This crossbeam closes the rear of a small tracked robot's chassis and carries a brush module behind it. Datum: middle of its inner face; x outward, y along the beam, z up.

- Side rails butt on the inner face, with M5 threads in their ends at y ±158.5, z +10.
- The floor pan's end wall lies on the inner face, with M5 screws from inside at y ±105, z −10.
- A mount plate lies on each end, at y ±281, with clearance holes for M5 at x 10, z ±10 and 3 mm dowels at x 10, z ±16.5. Each brings 49 N down and 9 N m of twist.
- Corner covers are screwed on from below, M5 at x 10, y ±232.5 and ±258.5, against a face at z −20.
- The top is level with the frame, at z +20. Nothing may pass x 21.
- Wet, outdoors. 200 a year.

Everything meets this beam at right angles, so a 20 × 40 mm slotted profile in 6063 does most of the work as sawn, 562 mm long. Only the inner face has slots: the pan's nuts slide there, and the three closed faces keep grit out. Two 4.2 mm ports run the whole length and are tapped M5, 14 mm deep, at each end for the mount plates. The dowel holes lie in the solid core beside them, so twist isn't left to screw friction.

The rail screws come from outside. A 9.5 mm hole lets each head through the thin back wall, and it bears on the core 14 mm from the inner face; on the 1.8 mm wall it would dent the profile. The covers' M5 threads also run up into the core, 15 mm deep. All holes but the dowels', which are drilled together with the mount plates, are made in a jig. Bare 6063 stands the wet.

CAD program (CadQuery, mm):

```python
"""Rear beam."""

import math
import cadquery as cq

MOUNT_T = 6.35  # 304 mount plates
CLEAR = {3: 3.4, 4: 4.5, 5: 5.5, 6: 6.6, 8: 9.0}
BEAM_W, BEAM_H = 20, 40  # 20-series profile with 6 mm slots
SLOT_PITCH, SLOT_MOUTH, SLOT_LIP, SLOT_DEPTH, PORT_D, PORT_TAP = 20, 6.2, 1.8, 6.3, 4.2, 14
CORE = 14  # from the slotted face to the back of the core
BEAM_Y = 281
SIDE_Y = 168  # inner face of a side plate
RAIL_Y = SIDE_Y - 9.5  # line of the rail's end screws
DOWEL_D, DOWEL_L, DOWEL_Z = 3, 16, 16.5  # spring pins through a mount plate into the beam's end
CORNER_Y = 245.5
CORNER_SCREW_Y = 13
CORE_TAP = 15
COUNTERBORE = 9.5


def prism(half):
    """A bar along the beam, from half an outline (x, z) and its mirror image below z = 0."""
    points = half + [(a, -b) for a, b in half[::-1]]
    return cq.Workplane("XZ").polyline(points).close().extrude(BEAM_Y, both=True)


def t_slot(z):
    """A 6 mm slot that opens at x = 0 and height z."""
    half = [(-1, SLOT_MOUTH / 2), (SLOT_LIP, SLOT_MOUTH / 2), (SLOT_LIP, 5.5), (3.4, 5.5), (SLOT_DEPTH, 2.8)]
    return prism(half).translate((0, 0, z))


def beam():
    """20 x 40 profile, slotted on one face and closed on the other three."""
    back, top = BEAM_W - SLOT_LIP, BEAM_H / 2 - SLOT_LIP
    room = [(SLOT_LIP, 2.7), (4.1, 2.7), (7.5, 6.1), (CORE, 6.1), (CORE, top), (back, top)]
    body = (
        cq.Workplane("XZ")
        .center(BEAM_W / 2, 0)
        .rect(BEAM_W, BEAM_H)
        .extrude(BEAM_Y, both=True)
        .edges("|Y")
        .fillet(0.5)
        .cut(prism(room))
    )
    for z in (-SLOT_PITCH / 2, SLOT_PITCH / 2):
        body = body.cut(t_slot(z))
    ports = (
        cq.Workplane("XZ")
        .pushPoints([(BEAM_W / 2, i * SLOT_PITCH / 2) for i in (-1, 1)])
        .circle(PORT_D / 2)
        .extrude(BEAM_Y, both=True)
    )
    return body.cut(ports)


def tap_ports(s):
    return (
        cq.Workplane("XZ", origin=(0, s * BEAM_Y, 0))
        .pushPoints([(BEAM_W / 2, i * SLOT_PITCH / 2) for i in (-1, 1)])
        .circle(5 / 2)
        .extrude(s * PORT_TAP)
    )


def dowel_hole(s, z):
    """A hole that ends in the point of a 118 degree drill."""
    r, depth = DOWEL_D / 2, DOWEL_L - MOUNT_T + 1
    tip = depth + r / math.tan(math.radians(59))
    return (
        cq.Workplane("XY", origin=(BEAM_W / 2, s * BEAM_Y, z))
        .polyline([(0, 0), (r, 0), (r, -s * depth), (0, -s * tip)])
        .close()
        .revolve(360, (0, 0), (0, 1))
    )


def rail_holes(d, depth):
    return (
        cq.Workplane("YZ", origin=(BEAM_W, 0, 0))
        .pushPoints([(s * RAIL_Y, upper) for s in (-1, 1)])
        .circle(d / 2)
        .extrude(-depth)
    )


upper = SLOT_PITCH / 2
part = beam()
for s in (-1, 1):
    part = part.cut(tap_ports(s))
    for i in (-1, 1):
        part = part.cut(dowel_hole(s, i * DOWEL_Z))
part = part.cut(rail_holes(COUNTERBORE, BEAM_W - CORE - 1))
part = part.cut(rail_holes(CLEAR[5], BEAM_W))

corner_holes = (
    cq.Workplane("XY", origin=(0, 0, -BEAM_H / 2))
    .pushPoints([(BEAM_W / 2, s * CORNER_Y + i * CORNER_SCREW_Y) for s in (-1, 1) for i in (-1, 1)])
    .circle(5 / 2)
    .extrude(CORE_TAP)
)
result = part.cut(corner_holes)
```
